- Left wall of a control cabinet for a fermenter. Positions are (depth from the cabinet's front, height above the bench), in mm.
- It stands between floor (top at 19.5) and roof (inside at 526.5). The front's inner face is at depth 1.5 up to height 340, then leans back 5°. All are 1.5 mm stainless sheet, joined for good.
- Rear cover: removable, inner face at depth 298.5, M4 screws 12.5 mm in from the wall's outer face at heights 120, 280 and 440.
- Removable hatch outside, 242 × 222, centred at (160, 400), M4 screws at depths 47 and 273, heights 297 and 503. It gives access to wiring.
- Pass-throughs: 16 mm bush (120, 271); 10 mm grommet (200, 250); M14 fitting (75, 83); 9.73 mm drain thread (30, 107).
- Screws are worked from outside only. Water splashes, ethanol.
- 200 a year.

One sheet with one bend covers all this. I take 1.5 mm 304 like the neighbours, so it welds to them and stands water and ethanol. The outline follows floor, front and roof from inside, with the 5° lean above height 340.

At the back the sheet turns in by 20 mm. This return stiffens the open edge and carries the rear cover. Its three holes lie 12.5 mm from the outer face, well clear of the 1.5 mm bend radius, and 7.5 mm from the free edge.

Screws come from outside only, so the threads are press-in M4 nuts in 5.4 mm holes, three in the return and four round the hatch. The hatch's opening is 210 × 190 with 8 mm corners. That leaves a lap of 16 mm all round, with the nuts in the middle of it.

The bulkhead fitting gets 14.3 mm and the drain 10 mm. All holes are cut by laser in the flat.

CAD program (OpenSCAD, mm):

```openscad
// Left side.

$fn = 96;

DEPTH = 300;
BOTTOM = 18;
CREASE = 340;
TOP = 528;
LEAN = 5;
SHEET = 1.5;
BEND_R = 1.5;
RETURN = 20;
CLINCH_HOLE = 5.4;  // M4
COVER_SCREWS = [for (z = [120, 280, 440]) [12.5, z]];
LOOM_AT = [120, 271];
LOOM_HOLE = 16;
RETURN_AT = [200, 250];
RETURN_HOLE = 10;
UNION_AT = [75, 83];
DRAIN_AT = [30, 107];
DRAIN_HOLE = 10;
BULKHEAD_M = 14;
// in the left side, facing the terminals
HATCH_AT = [160, 400];
HATCH_CUT = [210, 190];
HATCH_LAP = 16;
HATCH_R = 8;
eps = 0.1;

function corners(at, dx, dy) =
    [for (i = [-1, 1], j = [-1, 1]) at + [i * dx / 2, j * dy / 2]];

function arc(centre, r, from, to, steps = 24) =
    [for (i = [0 : steps])
        let (a = from + (to - from) * i / steps)
        centre + r * [cos(a), sin(a)]];

HATCH_FIXINGS = corners(HATCH_AT, HATCH_CUT[0] + HATCH_LAP, HATCH_CUT[1] + HATCH_LAP);

// Faces of the cabinet: x runs along the face, y runs up.
module on_left() {
    rotate([90, 0, 90]) children();
}

module on_rear() {
    translate([0, DEPTH, 0]) rotate([90, 0, 0]) children();
}

// Holes through the sheet at one face of the cabinet.
module pierce(places, d) {
    for (at = places)
        translate([at[0], at[1], -2.2 * SHEET])
            cylinder(d = d, h = 4.4 * SHEET);
}

// Sheet bent round the rear corner, with the return for the cover.
module folded(length) {
    outside = DEPTH - SHEET;
    r = BEND_R + SHEET;
    centre = [r, outside - r];
    linear_extrude(length)
        polygon(concat(
            [[0, DEPTH / 2]],
            arc(centre, r, 180, 90),
            [[RETURN, outside], [RETURN, outside - SHEET]],
            arc(centre, BEND_R, 90, 180),
            [[SHEET, DEPTH / 2]]
        ));
}

// A left side without its holes: it fits inside front and floor, and has a return for the cover.
module side_panel() {
    low = BOTTOM + SHEET;
    high = TOP - SHEET;
    ahead = SHEET / cos(LEAN);
    knee = CREASE - SHEET * tan(LEAN / 2);
    r = BEND_R + 0.5;

    on_left()
        linear_extrude(SHEET)
            hull() {
                polygon([[SHEET, low], [DEPTH - 6.5, low], [DEPTH - 6.5, high], [SHEET, knee]]);
                // rounded top front corner
                translate([ahead + (high - r - CREASE) * tan(LEAN) + r / cos(LEAN), high - r])
                    circle(r);
            }
    translate([0, 0, low + 2])
        folded(high - low - 4);
}

difference() {
    side_panel();
    on_rear() pierce(COVER_SCREWS, CLINCH_HOLE);
    on_left() {
        translate([HATCH_AT[0], HATCH_AT[1], -eps])
            linear_extrude(SHEET + 2 * eps)
                offset(r = HATCH_R)
                    square([HATCH_CUT[0] - 2 * HATCH_R, HATCH_CUT[1] - 2 * HATCH_R], center = true);
        pierce(HATCH_FIXINGS, CLINCH_HOLE);
        pierce([LOOM_AT], LOOM_HOLE);
        pierce([RETURN_AT], RETURN_HOLE);
        pierce([UNION_AT], BULKHEAD_M + 0.3);
        pierce([DRAIN_AT], DRAIN_HOLE);
    }
}
```
